- Lines the passage between a furnace's door and its chamber, next to the heat of up to 1,700 °C.
- Datum: chamber axis, in the plane of the chamber's front end; distances run forward from there.
- Behind the plane stands the hot box, 374 x 354 mm outside. Backing boards fill the space from it to a steel shell of 554 x 454 mm inside, and can be cut to suit this part.
- Another frame begins 56 mm in front of the plane.
- The door's insulating step, 276 wide and 282 high, fills the passage from 2 to 57 mm. It swings out to the front about an upright pin 297 mm to the right and 150 mm forward.
- The joint round the hot box's front end must not run straight out to the shell.
- Needed: 60 a year.

The swing sets the opening's width. The step's far rear corner lies 435 mm across and 148 mm back from the pin, a radius of 459 mm. As it passes the frame's front face it reaches 153 mm left of the axis. An opening 312 mm wide leaves it 3 mm. Upright nothing moves, so 290 mm is enough, 4 mm clear above and below.

The frame is 1800 grade alumina fibre board, faced to 56 mm. Its front 31 mm fill the shell at 554 x 454 mm. The rear 25 mm are cut back to the hot box's 374 x 354 mm, and the backing boards lap over that step, so their joint is not in line with the hot box's. Outline, step and opening are routed; the opening's corners have 8 mm radii, and its offcut serves for smaller pieces.

The part in CadQuery (millimetres):

```python
"""Throat frame.

The origin lies on the chamber's axis in the frame's front face, 56 mm in front of the brief's datum; y runs to the rear, z up.
"""

import cadquery as cq

CH_W = 254
CH_H = 254
BOARD = 50
SIDE_BOARD = 60
OUTER_BOARD = 40
HOT_X, HOT_Z = CH_W / 2 + SIDE_BOARD, CH_H / 2 + BOARD
LINING_X, LINING_Z = HOT_X + BOARD + OUTER_BOARD, HOT_Z + BOARD
STEP_L = 56
STAGGER = 25  # the backing boards lap the throat frame, so that the joint round the hot box's front end doesn't run straight out to the shell
THROATS = ((352, 330), (312, 290))

# The normal of "XZ" is -y, so negative lengths extrude towards +y
throat = cq.Workplane("XZ").rect(*THROATS[1]).extrude(-STEP_L).edges("|Y").fillet(8)

result = (
    cq.Workplane("XZ")
    .rect(2 * LINING_X, 2 * LINING_Z)
    .extrude(-(STEP_L - STAGGER))
    .edges("|Y")
    .fillet(3)
    .union(cq.Workplane("XZ").rect(2 * HOT_X, 2 * HOT_Z).extrude(-STEP_L))
    .cut(throat)
)
```
